Two of these members run lengthwise through the frame of a 45 kg indoor robot base. Measured from the member's middle and top face, 32 mm wide cross bars rest on it at ±253 mm, and 25 mm square posts hang 40 mm lower at ±181 and ±253 mm, all held by vertical M5 screws right through. A 35 mm motor crosses at ±147 mm with its axis 8 mm above the top face and must not touch; the battery and its deck hang about 60 N from the pair, a panel, a fuse and cable clips need M5 fixings at places settled during fitting, and one of the pair takes a cover at one end, on two M5 screws 15 mm apart. If the base grounds, a post at 181 mm can push up with 300 N; ten members are needed a year.

Fixings that are settled late call for slots, so I use 25 × 40 mm slotted aluminium profile, sawn to 592 mm. Its 40 mm height sets the distance between bars and posts, and its slots take M5 nuts along four sides.

The motor reaches 9.5 mm below the top face. A milled saddle 40 mm wide and 12.5 mm deep leaves 3 mm under it.

The saddle is the weak section. With 300 N at the post and supports 506 mm apart, its edge sees about 18 N m. The remaining 27.5 mm of height has a section modulus near 1,600 mm³, so the stress is only about 11 MPa.

Vertical 5.5 mm holes are drilled in a jig for the posts and bars. The profile's two cores lie 15 mm apart and are tapped M5 at one end for the cover. Four shallow 3 mm holes sit near that end. The sawn edges are brushed.

The part in CadQuery (millimetres):

```python
"""Main rail. It runs along X; the origin is the middle of its length and of its section, so the top face lies at z = 20."""

import cadquery as cq

CLEAR = {3: 3.4, 4: 4.5, 5: 5.5, 6: 6.6}
EDGE = 0.4
END_BREAK = 0.2
KING_X = 253
PROFILE_W, PROFILE_H, SLOT_OFFSET = 25, 40, 7.5
SLOT_W, SLOT_LIP, SLOT_ROOM, SLOT_DEPTH, SLOT_FLOOR = 6.2, 1.6, 11, 6.2, 6.4
CORNER_HOLE_D, CORNER_HOLE_IN, CORE_HOLE_D, CAVITY = 3.8, 3.5, 4.2, 9
RAIL_L = 592
POST_X = (KING_X, 181)
SADDLE_W, SADDLE_DEPTH = 40, 12.5  # clears the wheel motor
RAIL_END_HOLE = 8
MOTOR_X = 147
SIDES = (-1, 1)


def profile_section():
    """Slotted profile, 25 wide: its outline."""
    w, h = PROFILE_W / 2, PROFILE_H / 2
    half_slot = [
        (SLOT_W / 2, 0),
        (SLOT_W / 2, SLOT_LIP),
        (SLOT_ROOM / 2, SLOT_LIP),
        (SLOT_ROOM / 2, SLOT_DEPTH - (SLOT_ROOM - SLOT_FLOOR) / 2),
        (SLOT_FLOOR / 2, SLOT_DEPTH),
    ]
    slot = [(-a, d) for a, d in half_slot] + half_slot[::-1]
    half = [(a, d - h) for a, d in slot] + [(w - EDGE, -h), (w, EDGE - h)]
    half += [(w - d, y + a) for y in (-SLOT_OFFSET, SLOT_OFFSET) for a, d in slot]
    half += [(w, h - EDGE), (w - EDGE, h)]
    return half + [(-x, -y) for x, y in half]


CORE_HOLES = [(0, s * SLOT_OFFSET) for s in SIDES]
rail_end = cq.Workplane("YZ", origin=(-RAIL_L / 2, 0, 0))

rail = (
    rail_end.polyline(profile_section())
    .close()
    .moveTo(0, 0)
    .rect(CAVITY, 6)
    .pushPoints([(i * (PROFILE_W / 2 - CORNER_HOLE_IN), j * (PROFILE_H / 2 - CORNER_HOLE_IN)) for i in SIDES for j in SIDES])
    .circle(CORNER_HOLE_D / 2)
    .pushPoints(CORE_HOLES)
    .circle(CORE_HOLE_D / 2)
    .extrude(RAIL_L)
    .faces("|X")
    .edges()
    .chamfer(END_BREAK)
)

saddles = (
    cq.Workplane("XY", origin=(0, 0, PROFILE_H / 2 - SADDLE_DEPTH))
    .pushPoints([(s * MOTOR_X, 0) for s in SIDES])
    .box(SADDLE_W, PROFILE_W, SADDLE_DEPTH, centered=(True, True, False))
)
rail = rail.cut(saddles)

# Post holes, right through
posts = (
    cq.Workplane("XY", origin=(0, 0, -PROFILE_H / 2))
    .pushPoints([(s * x, 0) for s in SIDES for x in POST_X])
    .circle(CLEAR[5] / 2)
    .extrude(PROFILE_H)
)
rail = rail.cut(posts)

# M5 threads in the core holes of one end, 12 deep
threads = cq.Workplane("YZ", origin=(-RAIL_L / 2, 0, 0)).pushPoints(CORE_HOLES).circle(5 / 2).extrude(12)
rail = rail.cut(threads)

# Holes in the floors of the side slots, drilled to a point
r, depth = 3 / 2, 2
floor = PROFILE_W / 2 - SLOT_DEPTH
for i in SIDES:
    for j in SIDES:
        drilled = (
            cq.Workplane("XY", origin=(RAIL_END_HOLE - RAIL_L / 2, 0, j * SLOT_OFFSET))
            .polyline([(0, i * floor), (r, i * floor), (r, i * (floor - depth)), (0, i * (floor - depth - 0.6 * r))])
            .close()
            .revolve(360, (0, 0, 0), (0, 1, 0))
        )
        rail = rail.cut(drilled)

result = rail
```
